- Upper or lower piece of the collar at the mouth of a telescopic boom's middle tube; the same piece serves both places.
- The tube is 100 mm square. Collar sides, 5 mm thick and 60 mm long, lie outside its side walls.
- Datum: the piece's front edge on the tube's centreline, at the tube's outer face.
- A slide pad, 60 mm wide and 52 mm long, sits in a notch of the tube's wall and bears on this piece. M8 screws hold it, 14 and 38 mm behind the front edge.
- A strip that shuts the notch takes two M5 screws into the front edge, 18 mm either side of centre and 4 mm off the tube.
- The pad presses outward with up to 17 kN.
- Actuator brackets on the outer face bring 10 kN along the boom, 73 mm off it above or 47 mm below.
- 120 a year.

Where the tube is notched, the pad's whole force lands on this plate. It hands the force to the collar's sides, so it spans the full 110 mm over both of them and is welded to each at the corners. Its length matches their 60 mm.

The front edge has to hold M5 threads, which sets a floor for the thickness. At 8 mm, 1.5 mm of steel remains on each side of the thread. The threads run 13 mm deep, midway through the plate. The same 8 mm gives the pad's M8 screws over six pitches.

S355 is cut by laser and tapped. The edge threads are cut after welding, when the plate has stopped moving. Bending under the pad is this part's weak point. As a plain beam between the sides it would see about 680 MPa across the pad's screw holes, beyond yield, so it relies on its welds to tube and sides, and the proof load must confirm it.

CAD program (FreeCAD, mm):

```python
"""Middle collar plate."""

import FreeCAD as App
import Part
from FreeCAD import Vector

SIDES = (-1, 1)
PITCH = {3: 0.5, 4: 0.7, 5: 0.8, 6: 1, 8: 1.25, 10: 1.5, 12: 1.75}
CORE = {3: 2.5, 4: 3.3, 5: 4.2, 6: 5, 8: 6.8, 10: 8.5, 12: 10.2}  # ISO 2306
MIDDLE_TUBE = (100, 27, 1295)
COLLAR_L, COLLAR_SIDE_T, COLLAR_T = 60, 5, 8
PAD_L = 52
FLAT_PAD = (60, 24)
PAD_KEEPER_SCREWS = 36
PAD_KEEPER_TAP = 13


def drill(shape, d, point, way, depth):
    return shape.cut(Part.makeCylinder(d / 2, depth, point, way))


def tap(shape, d, point, way, depth):
    """A blind thread, with its core hole three pitches deeper."""
    shape = drill(shape, d, point, way, depth)
    return drill(shape, CORE[d], point, way, depth + 3 * PITCH[d])


FLAT_PAD_HOLES = [(PAD_L / 2 + side * FLAT_PAD[1] / 2, 0) for side in SIDES]
PAD_KEEPER_HOLES = [(side * PAD_KEEPER_SCREWS / 2, COLLAR_T / 2) for side in SIDES]
tube = MIDDLE_TUBE

width = tube[0] + 2 * COLLAR_SIDE_T
piece = Part.makeBox(COLLAR_L, width, COLLAR_T, Vector(0, -width / 2, 0))
for x, y in FLAT_PAD_HOLES:
    piece = drill(piece, 8, Vector(x, y, 0), Vector(0, 0, 1), COLLAR_T)
for y, z in PAD_KEEPER_HOLES:
    piece = tap(piece, 5, Vector(0, y, z), Vector(1, 0, 0), PAD_KEEPER_TAP)

result = piece
Part.show(result)
```
